- Job: close the rear of a servo motor, hold its rear bearing and carry the encoder.
- Datum: the face on the frame, and the axis; rearward is plus, angles anticlockwise seen from behind, 90° is up.
- Frame: 79 mm square section, its corners cut back to 25 mm from the middle planes to clear the motor's mounting bolts; bore 74. Flange sealant closes the joint.
- Bearing 35 × 11, from −4 to 7, free to slide; a wave washer 1.7 high behind it presses with 60 N. Radial load 210 N.
- Encoder cover: seated at 7, bore 73 × 6.3 deep, O-ring 70 × 1.5. Four M3 screws at radius 40.25, from 60°, reach forward to 1.
- Four M4 tie bolts at radius 40.6, from 30°, heads 7 × 4, below the cover's seat.
- Encoder mount: two M3 at radius 31.5, 0° and 180°, at 17.9. Its housing, 26 across, begins at 12; its 12 mm hub reaches in to 8.
- Earth lug: M3, facing forward at 3.5, radius 26, 215°.
- Cable block on top, 39.5 from the axis: two M2.5 at ±10, 3.5 behind the face; a 12 mm window centred 1.5 before the face. The block's O-ring, 12 × 1.5, lies round the window and across the joint with the frame, so its seat is milled to 0.05 from the face and the front spigot, and left bare.
- IP55; 20,000 a year.

Many features on several levels around one bearing suit a die casting; in A380, its registers turned from both sides.

Between frame and cover the bracket is only 7 mm thick. A 73.95 mm spigot enters the frame, and a 72.95 mm one with an O-ring groove enters the cover.

The bearing seat is bored to 35.02, so the outer ring can slide, and runs on to 8.7 for the washer. A wall 2.3 mm thick behind it takes the 60 N, with a 17 mm hole that clears the encoder's hub. The wall ends at 11, 1 mm short of the encoder housing.

Tie-bolt heads sink 4.3 mm, leaving 2.7 mm of metal under them. Two posts rise to 17.9 for the encoder and are joined to the rear spigot. The earth thread has its own boss. Pads under the M2.5 threads keep those holes blind. The top is milled flat, and the part of the window that falls in this piece is cut from there.

CAD program (CadQuery, mm):

```python
"""Rear bracket."""

import math
import cadquery as cq

FLANGE = 80
BODY, RELIEF, RELIEF_R, EDGE_R = 79, 25, 9, 2
REAR_AT = 104
COVER_AT = 111
REAR_T = COVER_AT - REAR_AT
LOBE_R, COVER_SCREW_ANGLE = 40.25, 60
TIE_R = 40.6
TIE_ANGLE = 30
TIE_SINK = 4.3
TIE_SINK_D = 7.2
STOCK = 0.5
DRAFT_OUT = 1.5
DRAFT_IN = 3
SPIGOT_D, SPIGOT_L, SPIGOT_ID, SLIP = 73, 6, 67, 0.05  # SLIP: the play of a turned spigot
GROOVE_W = 2
GROOVE_DEPTH = 1.2
GROOVE_LAND = 1.6
LEAD_IN = 0.5
PITCH = {2: 0.4, 2.5: 0.45, 3: 0.5, 4: 0.7}
CLEAR = {2: 2.4, 2.5: 2.9, 3: 3.4, 4: 4.5}
REAR_BEARING = (15, 35, 11, 21.4)
REAR_BEARING_AT = 100
WAVE_H = 1.7
STATOR_D = 74
REAR_SPIGOT_L, REAR_SPIGOT_ID, REAR_FLOOR, REAR_WALL, REAR_HUB_D, REAR_HUB_END, REAR_HOLE = 4, 69.4, 4.5, 4.5, 41, 11, 17
MOUNT_R, MOUNT_ANGLE, MOUNT_D, MOUNT_CIRCLE = 31.5, 0, 6.5, 70
EARTH_R = 26
EARTH_ANGLE = 215
EARTH_SEAT = 3.5
EARTH_END = 12.5
TOP = BODY / 2
GLAND_AT = 102.5
EAR_X = 10
EAR_BACK = 5
WINDOW_D = 12
WINDOW_DEPTH = 6
BLOCK_SEAT_W = 28
ENCODER_AT = 128
HOUSING_T = 5
PAD_H = 0.8
TETHER_T = 0.3
MOUNT_AT = ENCODER_AT - HOUSING_T - PAD_H - TETHER_T


def polar(radius, angle):
    return radius * math.cos(math.radians(angle)), radius * math.sin(math.radians(angle))


def lobes(angle, radius=LOBE_R):
    return [polar(radius, angle + 90 * k) for k in range(4)]


def lean(height, angle):
    """How far a drafted wall moves over its height."""
    return height * math.tan(math.radians(angle))


def half(*points):
    """A round piece, from the (diameter, z) corners of its half section."""
    return cq.Workplane("XZ").polyline([(d / 2, z) for d, z in points]).close().revolve(360, (0, 0, 0), (0, 1, 0))


def tap_drill_depth(size, depth):
    """Depth of the drill's full diameter under a blind thread."""
    return depth + 1.6 * PITCH[size]


def tapped(size, depth):
    """A blind tapped hole from z = 0 down, with the drill's point."""
    core, drilled = size - PITCH[size], tap_drill_depth(size, depth)
    return half((0, 0), (size, 0), (size, -depth), (core, -depth), (core, -drilled), (0, -drilled - lean(core / 2, 20)))


def spigot(diameter, root, end):
    """Corners of a spigot from its root to its end, with O-ring groove and lead-in."""
    way, d, floor = math.copysign(1, end - root), diameter - SLIP, diameter - 2 * GROOVE_DEPTH
    near, far = end - way * (GROOVE_LAND + GROOVE_W), end - way * GROOVE_LAND
    return [(d, root), (d, near), (floor, near), (floor, far), (d, far), (d, end - way * LEAD_IN), (d - 2 * LEAD_IN, end)]


def body_outline():
    return (
        cq.Sketch()
        .rect(BODY, 2 * RELIEF)
        .rect(2 * RELIEF, BODY)
        .clean()
        .vertices(cq.selectors.BoxSelector((-RELIEF - 1, -RELIEF - 1, -1), (RELIEF + 1, RELIEF + 1, 1)))
        .fillet(RELIEF_R)
        .reset()
        .vertices(">X or <X or >Y or <Y")
        .fillet(EDGE_R)
        .reset()
    )


def rear_bracket_casting():
    """As it leaves the die, which parts at the face toward the cover."""
    front, back, seat = -REAR_SPIGOT_L - STOCK, REAR_T + SPIGOT_L + STOCK, REAR_BEARING[1] - 2 * STOCK
    hub, washer = REAR_BEARING_AT - REAR_AT - STOCK, REAR_BEARING_AT - REAR_AT + REAR_BEARING[2] + WAVE_H - STOCK
    parting = cq.Workplane("XY", origin=(0, 0, REAR_T + STOCK))
    casting = (
        parting.placeSketch(body_outline())
        .extrude(-REAR_T - 2 * STOCK, taper=DRAFT_OUT)
        .union(half((0, front), (STATOR_D + 0.8, front), (STATOR_D + 1.4, 0), (SPIGOT_D + 1.4, REAR_T), (SPIGOT_D + 1, back), (SPIGOT_ID + 1.4, back), (SPIGOT_ID + 0.9, REAR_FLOOR + REAR_WALL),
                    (REAR_HUB_D, REAR_FLOOR + REAR_WALL), (REAR_HUB_D - 0.5, REAR_HUB_END), (0, REAR_HUB_END)))
        .cut(half((REAR_HUB_D, hub), (REAR_SPIGOT_ID, front), (REAR_SPIGOT_ID - 1.1, REAR_FLOOR - 1), (REAR_SPIGOT_ID - 3.1, REAR_FLOOR),
                  (REAR_HUB_D + 2.8, REAR_FLOOR), (REAR_HUB_D + 0.8, REAR_FLOOR - 1)))
        .cut(half((0, hub), (seat + 0.3, hub), (seat - 0.8, washer), (REAR_HOLE, washer), (REAR_HOLE + 0.4, REAR_HUB_END), (0, REAR_HUB_END)))
    )
    # encoder mounts, tied to the spigot
    for angle in (MOUNT_ANGLE, MOUNT_ANGLE + 180):
        casting = casting.union(cq.Workplane(obj=cq.Solid.makeCone(
            MOUNT_D / 2 + 0.4, MOUNT_D / 2, MOUNT_AT - COVER_AT + STOCK, cq.Vector(*polar(MOUNT_R, angle), REAR_T))))
    # earth boss
    earth = polar(EARTH_R, EARTH_ANGLE)
    casting = casting.union(cq.Workplane(obj=cq.Solid.makeCone(3.3, 3.5, REAR_FLOOR - EARTH_SEAT, cq.Vector(*earth, EARTH_SEAT))))
    casting = casting.union(cq.Workplane(obj=cq.Solid.makeCone(3.3, 3, EARTH_END - REAR_T, cq.Vector(*earth, REAR_T))))
    # stock for the power block's seat, and pads under its screws
    block_seat = (
        cq.Workplane("XY", origin=(0, 0, REAR_T + STOCK))
        .center(0, TOP + STOCK - 1)
        .rect(BLOCK_SEAT_W, 2)
        .extrude(-REAR_T - 2 * STOCK, taper=DRAFT_OUT)
    )
    pads = (
        cq.Workplane("XY", origin=(0, 0, REAR_FLOOR))
        .pushPoints([(-EAR_X, 33.4), (EAR_X, 33.4)])
        .circle(3)
        .extrude(-4, taper=DRAFT_IN)
    )
    return casting.union(block_seat).union(pads)


REAR_SEAT = [(REAR_BEARING[1] + 2 * LEAD_IN, REAR_BEARING_AT - REAR_AT), (REAR_BEARING[1] + 0.02, REAR_BEARING_AT - REAR_AT + LEAD_IN), (REAR_BEARING[1] + 0.02, REAR_BEARING_AT - REAR_AT + REAR_BEARING[2] + WAVE_H)]
REAR_SPIGOT = [(STATOR_D - SLIP, 0), (STATOR_D - SLIP, LEAD_IN - REAR_SPIGOT_L), (STATOR_D - 2 * LEAD_IN, -REAR_SPIGOT_L)]
MOUNT_THREAD, EARTH_THREAD, EAR_THREAD = 6.6, 6.2, 5.5

wide, mount = 2 * FLANGE, MOUNT_AT - REAR_AT
bracket = rear_bracket_casting().intersect(
    half((wide, 0), *REAR_SPIGOT, *REAR_SEAT, (0, REAR_SEAT[-1][1]), (0, mount),
         (MOUNT_CIRCLE, mount), (MOUNT_CIRCLE, REAR_T + SPIGOT_L), *spigot(SPIGOT_D, REAR_T, REAR_T + SPIGOT_L)[::-1], (wide, REAR_T))
)
bracket = (
    bracket.copyWorkplane(cq.Workplane("XY", origin=(0, 0, REAR_T)))
    .pushPoints(lobes(TIE_ANGLE, TIE_R))
    .cboreHole(CLEAR[4], TIE_SINK_D, TIE_SINK, REAR_T)
    .pushPoints(lobes(COVER_SCREW_ANGLE))
    .hole(3, REAR_T)
)
for angle in (MOUNT_ANGLE, MOUNT_ANGLE + 180):
    bracket = bracket.cut(tapped(3, MOUNT_THREAD).translate((*polar(MOUNT_R, angle), mount)))
bracket = bracket.cut(
    tapped(3, EARTH_THREAD).rotate((0, 0, 0), (1, 0, 0), 180).translate((*polar(EARTH_R, EARTH_ANGLE), EARTH_SEAT))
)

gland = cq.Plane(origin=(0, TOP, GLAND_AT - REAR_AT), xDir=(1, 0, 0), normal=(0, 1, 0))
ear_hole = tapped(2.5, EAR_THREAD).val()
bracket = (
    bracket.cut(cq.Workplane(gland).box(BODY, 4 * REAR_T, 1, centered=(True, True, False)))
    .copyWorkplane(cq.Workplane(gland))
    .pushPoints([(0, 0)])
    .hole(WINDOW_D, WINDOW_DEPTH)
    .pushPoints([(-EAR_X, -EAR_BACK), (EAR_X, -EAR_BACK)])
    .cutEach(lambda loc: ear_hole.moved(loc), True)
)

result = bracket
```
